- This compound gear is the last reduction before a servo's output wheel. It runs on a fixed, greased 1.5 mm steel pin. Radii are from that pin, heights from the servo's underside, in mm.
- Driven by a pinion of 10 teeth, module 0.4, 22.5°, shift +0.25; centres 9, Z 32 to 35.6; ratio 3.5.
- Drives a wheel of 33 teeth, module 0.5, 22.5°, no shift; centres 10.9, Z 26.5 to 32; ratio 3.3.
- Stands on a turning 2.7 mm hub at Z 26.4; a fixed 3.6 mm boss ends at Z 35 above it.
- The output's shaft stands at radius 7.5, above Z 32.
- Torque at worst 0.19 N m; grease, damp air, 0 to 60 °C.
- Quantity: 200,000 a year.

The small end is the hard one: its teeth push the output wheel with 68 N, or about 62 MPa at the root over a 5.5 mm face. Damp plain PA6 yields near 45 MPa, so I use 30% glass. Moulding forms the pinion hard against the wheel, where a hob would have no run-out.

The pinion has 10 teeth with a shift of +0.3, which thickens their roots and makes up the 10.9 mm centres. The wheel has 35 teeth and a 2.8 mm face. It is 14.6 mm across and passes the output's shaft with 0.2 mm to spare. Its underside is at Z 32.6, 0.6 mm above the output wheel that it overlaps.

The bore is 1.54 mm, for 0.04 mm of play on the pin. A shallow 4.2 mm recess in the top takes the fixed boss, so the wheel can keep its full face and still have 0.1 mm of end play there.

The part in CadQuery (millimetres):

```python
"""Third gear."""

import math
import cadquery as cq

LEAD_IN = 0.3
SLOW = (22.5, 0.25, -0.25, 0.1)
FINAL = (22.5, 0.3, 0, 0.1)
STAGE_3 = (0.4, 10, 35, SLOW)
STAGE_4 = (0.5, 10, 33, FINAL)
END_PLAY, GAP = 0.1, 0.3  # at each thrust face; between pieces that needn't touch
WHEEL_3, WHEEL_4 = (32.6, 35.4), (26.5, 32)
GEAR_BORE = 1.54
PIN_BOSS_D = 3.6
MIDDLE_SOCKET_FOOT = 35


def polar(radius, angle):
    return radius * math.cos(angle), radius * math.sin(angle)


def disc(z, diameter):
    return cq.Workplane("XY", origin=(0, 0, z)).circle(diameter / 2)


def teeth(z, module, count, form, shift):
    """An involute spur gear's section with round roots; a tooth stands on +X."""
    angle, backlash = math.radians(form[0]), form[3]
    pitch_r = module * count / 2
    base_r, tip_r, root_r = pitch_r * math.cos(angle), pitch_r + module * (1 + shift), pitch_r - module * (1.25 - shift)
    thickness = module * (math.pi / 2 + 2 * shift * math.tan(angle) - backlash / 2)
    form_r = max(base_r, root_r + 0.3 * module)
    radii, step = (form_r, (form_r + tip_r) / 2, tip_r), 2 * math.pi / count

    def half(r):
        roll = math.acos(base_r / r)
        return thickness / (2 * pitch_r) + math.tan(angle) - angle - math.tan(roll) + roll

    section = cq.Workplane("XY", origin=(0, 0, z)).moveTo(*polar(form_r, -half(form_r)))
    for k in range(count):
        mid = k * step
        rising, falling = ([polar(r, mid + side * half(r)) for r in radii] for side in (-1, 1))
        section = (
            section.threePointArc(rising[1], rising[2])
            .lineTo(*falling[2])
            .threePointArc(falling[1], falling[0])
            .threePointArc(polar(root_r, mid + step / 2), polar(form_r, mid + step - half(form_r)))
        )
    return section.close()


def pinion(z, stage):
    module, count, _, form = stage
    return teeth(z, module, count, form, form[1])


def wheel(z, stage):
    module, _, count, form = stage
    return teeth(z, module, count, form, form[2])


def pin_bore(foot, top):
    """A compound gear's running bore, with a lead-in at the end that meets the pin."""
    bore = disc(foot, GEAR_BORE).extrude(top - foot)
    return bore.union(disc(foot, GEAR_BORE + LEAD_IN).extrude(LEAD_IN, taper=30))


gear = wheel(WHEEL_3[0], STAGE_3).extrude(WHEEL_3[1] - WHEEL_3[0])
gear = gear.union(pinion(WHEEL_4[0], STAGE_4).extrude(WHEEL_3[0] - WHEEL_4[0]))
# Recess for the cover's pin boss
gear = gear.cut(disc(WHEEL_3[1], PIN_BOSS_D + 2 * GAP).extrude(MIDDLE_SOCKET_FOOT - END_PLAY - WHEEL_3[1]))
gear = gear.cut(pin_bore(WHEEL_4[0], WHEEL_3[1]))

result = gear
```
